A drone's motor mount holds the end of a carbon arm tube from above. This part closes the grip from below, and must keep holding when the landing leg beside it is removed.

Datum: where the motor's axis crosses the tube's; x runs outward along the tube.

- Tube: 22 mm outside, 1 mm wall, ending at x = −18, with a 4.2 mm hole through its underside at x = −27.
- Mount: M2.5 threads, 8 mm deep, at x = −26, 14.6 mm either side of the tube. Its lower face is 0.3 mm above the axis.
- The leg's cover begins at x = −19; stay clear of it.
- A landing pushes up with 86 N at x = 0 and, with drift, twists the joint with 4.8 N m, and the tube must not turn.
- Motor heat, outdoor air. 8,000 needed yearly.

Holding the tube while the leg is off means a separate half-shell with its own two screws. It runs from x = −37 to −19.4, which leaves 0.4 mm to the leg's cover.

The shell is 1.8 mm thick and stops 0.3 mm below the axis. With the mount's 0.3 that leaves a 0.6 mm gap, so the screws pinch the tube before metal meets metal. Ears 8 mm deep carry them through 2.7 mm holes.

Friction alone is a poor guarantee against twist, so a 4 mm peg stands in the tube's hole. If this peg and a matching one in the mount took everything, each would see 4.8 / 0.021 = 229 N, or 18 MPa in shear. The hole leaves the peg 0.1 mm on each side, though, so on the pegs alone the tube could turn about half a degree. The grip has to prevent that: with 1 kN in each screw (about 0.5 N m of tightening) and friction of 0.15 it holds 2 × 0.15 × 2,000 × 0.011 = 6.6 N m, above the 4.8.

Die-cast A380 forms shell, ears and peg in one shot and doesn't creep in the motor's heat as a plastic would. The ears have 1.5° of draft and the peg 2°. Only the screw holes are drilled. Paint all over, bore and peg included, keeps the aluminium from corroding against the carbon in damp air.

The part in build123d (millimetres):

```python
"""Pinch cap."""

from functools import cache
from build123d import *

MOTOR_REACH = 325  # from the centre to each motor
M25_CLEAR = 2.7
TUBE_D = 22
TUBE_L = 224
TUBE_START = 83
SPLIT = 0.3  # half the gap that lets mount and pinch cap grip the tube
POD_HALF = 15
TUBE_END = TUBE_START + TUBE_L - MOTOR_REACH
NECK_X, NECK_D, THROAT_D = -37, 25.6, 19
HOOD_X, HOOD_SEAM = -19, 0.4  # where the leg's hood follows the pinch cap
PEG_X = -27
PEG_D = 4
EAR_D = 6
PINCH_H = 8
PINCH_SCREWS = [(-26, 14.6), (-26, -14.6)]


def half_section(points):
    with BuildSketch(Plane.XZ) as section:
        with BuildLine():
            Polyline(*points, close=True)
        make_face()
    return section.sketch


def circles(places, d, z=0):
    with BuildSketch(Plane.XY.offset(z)) as sketch:
        with Locations(*places):
            Circle(d / 2)
    return sketch.sketch


def ears(places, z, length):
    """Screw bosses, each with a web of that length toward the tube."""
    with BuildSketch(Plane.XY.offset(z)) as sketch:
        for x, y in places:
            way = Vector(0 if x < 0 else x, y).normalized()
            SlotCenterPoint(Vector(x, y) - way * length / 2, (x, y), EAR_D)
    return sketch.sketch


def neck(side, start, end=None):
    """Half the sleeve round the tube's end, above (1) or below (-1) the split; without an end it runs on past the tube's end."""
    outer = [(end, side * SPLIT), (end - 0.4, side * 14)] if end else [(-11, side * SPLIT), (-7, side * 7), (-9, side * 14)]
    with BuildPart() as half:
        with BuildSketch(Plane.YZ.offset(NECK_X - 1)):
            Circle(NECK_D / 2)
        extrude(amount=-NECK_X)
        extrude(half_section([(start, side * SPLIT), *outer, (start + 0.4, side * 14)]), POD_HALF, both=True, mode=Mode.INTERSECT)
    return half.part


def tube_seat():
    """The bore for the tube with its two pegs, and the throat for the leads."""
    with BuildPart() as bore:
        with BuildSketch(Plane.YZ.offset(TUBE_END + 1)):
            Circle(TUBE_D / 2)
        extrude(amount=NECK_X)
        with BuildSketch(Plane.YZ.offset(TUBE_END)):
            Circle(THROAT_D / 2)
        extrude(amount=12)
        for side in (1, -1):
            extrude(circles([(PEG_X, 0)], PEG_D, side * (TUBE_D / 2 + 0.2)), -side * 1.5, taper=2, mode=Mode.SUBTRACT)
    return bore.part


@cache
def pinch_casting():
    """The lower half of the clamp on the tube's end."""
    with BuildPart() as cap:
        add(neck(-1, NECK_X, HOOD_X - HOOD_SEAM))
        extrude(ears(PINCH_SCREWS, -SPLIT, 6), -PINCH_H, taper=1.5)
        add(tube_seat(), mode=Mode.SUBTRACT)
    return cap.part


with BuildPart() as cap:
    add(pinch_casting())
    with Locations(*PINCH_SCREWS):
        Hole(M25_CLEAR / 2)

result = cap.part
```
